Close the rear of a robot arm's cast elbow housing, and lead its cables in. Positions are from the forearm's roll axis, x to the side and y downward.

- The housing's rear face is bounded by arcs of 78 mm radius about the axis and 57 mm about x = −75, joined by straight lines. Its opening is 11 mm smaller all round.
- M5 threads lie at (66, ±30), (−45, ±62.5) and (−119.5, ±26).
- A welding cable enters on the axis through a rubber bush for a 50.5 mm hole, 55 mm across its rims.
- Two conduits enter by an M50 gland beside it. Its lock nut, inside, is 66 mm over corners.
- A bracket with a wire feeder, about 6 kg, hangs on the cover by two M6 screws at (±20, 44).
- Weld spatter and dust; 50 a year.

The feeder makes this more than a lid. I use 6 mm S235, which gives the bracket's M6 screws six full turns of thread without nuts that nobody could hold inside the housing. A thin aluminium sheet would need inserts.

The outline repeats the housing's two arcs but stands 1 mm outside them, so the as-cast edge stays covered. Six 5.5 mm holes match the threads in the rim.

Both cable holes are 50.5 mm. The gland's lies at x = −62. Its lock nut then clears the rim of the rubber bush by at least 1.5 mm, while 11.5 mm of plate remain between the holes. Further out, it would only come closer to the housing's wall.

The plate is laser-cut, then drilled and tapped, and powder-coated against spatter and dust. It needs no bends or machined faces.

CAD program (build123d, mm):

```python
"""Elbow cover."""

import math
from collections import namedtuple
from build123d import *

Metric = namedtuple("Metric", "pitch hole head sink key")
Screws = namedtuple("Screws", "points m length grip")  # grip: from the joint face to the underside of the head
Gear = namedtuple("Gear", "module teeth width backlash")


def grid(xs, ys):
    return [(x, y) for x in xs for y in ys]


def facing(way, x=0, y=0, z=0):
    """The plane through a point that looks along an axis. Its own x is X, or Y where it looks along X."""
    normal = [(-1 if way[0] == "-" else 1) * (way[1] == axis) for axis in "XYZ"]
    return Plane((x, y, z), (0, 1, 0) if way[1] == "X" else (1, 0, 0), tuple(normal))


def level(z):
    return facing("+Z", z=z)


METRIC = {3: Metric(0.5, 3.4, 5.5, 6.2, 2.5), 4: Metric(0.7, 4.5, 7, 7.8, 3), 5: Metric(0.8, 5.5, 8.5, 9.5, 4), 6: Metric(1, 6.6, 10, 11, 5),
          8: Metric(1.25, 9, 13, 14.5, 6), 10: Metric(1.5, 11, 16, 17.5, 8), 12: Metric(1.75, 13.5, 18, 19.5, 10), 16: Metric(2, 18, 24, 26, 14),
          20: Metric(2.5, 22, 30, 33, 17), 24: Metric(3, 26, 36, 40, 19)}
J4_UP = 200
WHEEL_W = 13  # width of what sits on a small motor's shaft
J4_PINION = Gear(1.5, 28, WHEEL_W, 0.1)
J4_WHEEL = Gear(1.5, 72, WHEEL_W, 0.1)
J4_OFFSET = -J4_PINION.module * (J4_PINION.teeth + J4_WHEEL.teeth) / 2
ELBOW_BARREL = [(0, J4_UP, 78), (J4_OFFSET, J4_UP, 57)]
REAR_SCREWS = Screws([(x, way * y) for x, y in ((66, 30), (-45, 62.5), (-119.5, 26)) for way in (-1, 1)], 5, 16, 6)
REAR_HOLE = (-62, J4_UP, 50.5)
BRACKET_SCREWS = Screws(grid((-20, 20), [156]), 6, 12, 5)


def arcs(circles, inset=0):
    """The corners (start, middle, end, radius) of a band laid anticlockwise round circles (x, y, r). A negative r is a hollow corner."""
    rings = [(Vector(c[0], c[1]), (c[2] if len(c) > 2 else 0) - inset) for c in circles]
    leave = [math.atan2((b - a).Y, (b - a).X) - math.acos((p - q) / (b - a).length) for (a, p), (b, q) in zip(rings, rings[1:] + rings[:1])]
    corners = []
    for k, (centre, r) in enumerate(rings):
        sweep = (leave[k] - leave[k - 1]) % math.tau - (math.tau if r < 0 else 0)
        corners.append((*(centre + Vector(math.cos(leave[k - 1] + sweep * f), math.sin(leave[k - 1] + sweep * f)) * r for f in (0, 0.5, 1)), r))
    return corners


def outline(circles, inset=0):
    corners = arcs(circles, inset)
    edges = []
    for (start, middle, end, r), following in zip(corners, corners[1:] + corners[:1]):
        if r:
            edges.append(Edge.make_three_point_arc(start, middle, end))
        edges.append(Edge.make_line(end, following[0]))
    return Face(Wire(edges))


def slab(circles, plane, thickness, mode=Mode.ADD, inset=0):
    extrude(plane * outline(circles, inset), thickness, dir=plane.z_dir, mode=mode)


def rod(d, z0, z1, plane=Plane.XY, points=((0, 0),), mode=Mode.ADD):
    with Locations(*[plane.location * Pos(x, y, (z0 + z1) / 2) for x, y in points]):
        Cylinder(d / 2, abs(z1 - z0), mode=mode)


def drill(plane, points, d, depth):
    rod(d, -depth, 0, plane, points, Mode.SUBTRACT)


def thread_depth(screws):
    return math.ceil(screws.length - screws.grip + 1.5 * METRIC[screws.m].pitch)


def tap(plane, screws, through=0):
    """Tapped holes below the joint face: through a wall of that thickness, or blind with the core hole running on."""
    pitch, depth = METRIC[screws.m].pitch, through or thread_depth(screws)
    drill(plane, screws.points, screws.m, depth)
    if not through:
        drill(plane, screws.points, screws.m - pitch, depth + 2 * pitch)


def clear(plane, screws, sink=0):
    """Clearance holes above the joint face, with counterbores of that depth."""
    size = METRIC[screws.m]
    rod(size.hole, 0, screws.grip, plane, screws.points, Mode.SUBTRACT)
    if sink:
        rod(size.sink, screws.grip, screws.grip + sink, plane, screws.points, Mode.SUBTRACT)


def flipped(items):
    """Points, circles or screws as they are seen from the other side."""
    if isinstance(items, Screws):
        return items._replace(points=flipped(items.points))
    return [(p[0], -p[1], *p[2:]) for p in reversed(items)]


with BuildPart() as cover:
    slab([(y, 0, r) for y, _, r in ELBOW_BARREL], level(0), REAR_SCREWS.grip, inset=-1)
    drill(level(REAR_SCREWS.grip), [(0, 0), (REAR_HOLE[0], 0)], REAR_HOLE[2], REAR_SCREWS.grip)
    clear(level(0), REAR_SCREWS)
    tap(facing("+Z", 0, J4_UP, REAR_SCREWS.grip), flipped(BRACKET_SCREWS), REAR_SCREWS.grip)

result = cover.part
```
